An arm that carries the upper optical tip of a spectrophotometer swings on this rod, and its sideways position must repeat. Counting from the rod's middle, the arm's 27 mm wide hub is bored 5 mm and has an M3 set screw at the middle; two ball bearings of 5 mm bore have their inner rings from 18 to 23 mm at either side, and outside each a 5 mm thick nut, tapped M5 x 0.5, must press the ring inward. When the raised arm is pushed back against its stop, the hub loads the rod with about 80 N before the instrument tips; splashes of ethanol and dilute bleach reach it, and 3,000 are needed a year.

Turned 303 stainless suits a slim, threaded rod that meets splashes; it cuts cleanly and is passivated afterwards.

The rod is 56 mm long, so it ends flush with the nuts at 23 + 5 = 28 mm from the middle. Each thread is 5.5 mm long and starts 0.5 mm inside the bearing ring's outer face. Without that overlap the nut could run out of thread before it pressed the ring.

The diameter is 4.98 mm, which slips through hub and rings; retaining compound then takes up the 0.02 mm in the rings.

At the middle is a waist, 4 mm in diameter and 3.15 mm wide. The 3 mm set screw sits in it and holds the arm to within 0.08 mm either way along the rod.

The waist is also the weakest section. With 80 N spread evenly over the hub, it sees 40 × (20.5 - 6.75)/(π × 4³/32) = 88 MPa, well under the steel's yield of roughly 240 MPa.

The part in OpenSCAD (millimetres):

```openscad
// Pivot rod, along z from one end at z = 0; its middle, from which the brief counts, is at z = 28.
// plate_w is the width of the plate whose ears hold the two bearings.

$fn = 96;

plate_w = 44;
rod_d = 5;

rod_l = plate_w + 12;
waist_d = 4;
waist_l = 3.15;
rod = [[0, 0], [2.1, 0], [2.49, 0.4], [2.49, rod_l - 0.4], [2.1, rod_l], [0, rod_l]];

module ring(bore, d, z0, z1) {
    rotate_extrude()
        translate([bore / 2, z0])
            square([(d - bore) / 2, z1 - z0]);
}

// M5 x 0.5 at both ends, and a waist in which the set screw centres the arm
difference() {
    rotate_extrude()
        polygon(rod);
    ring(waist_d, 2 * rod_d, (rod_l - waist_l) / 2, (rod_l + waist_l) / 2);
}
```
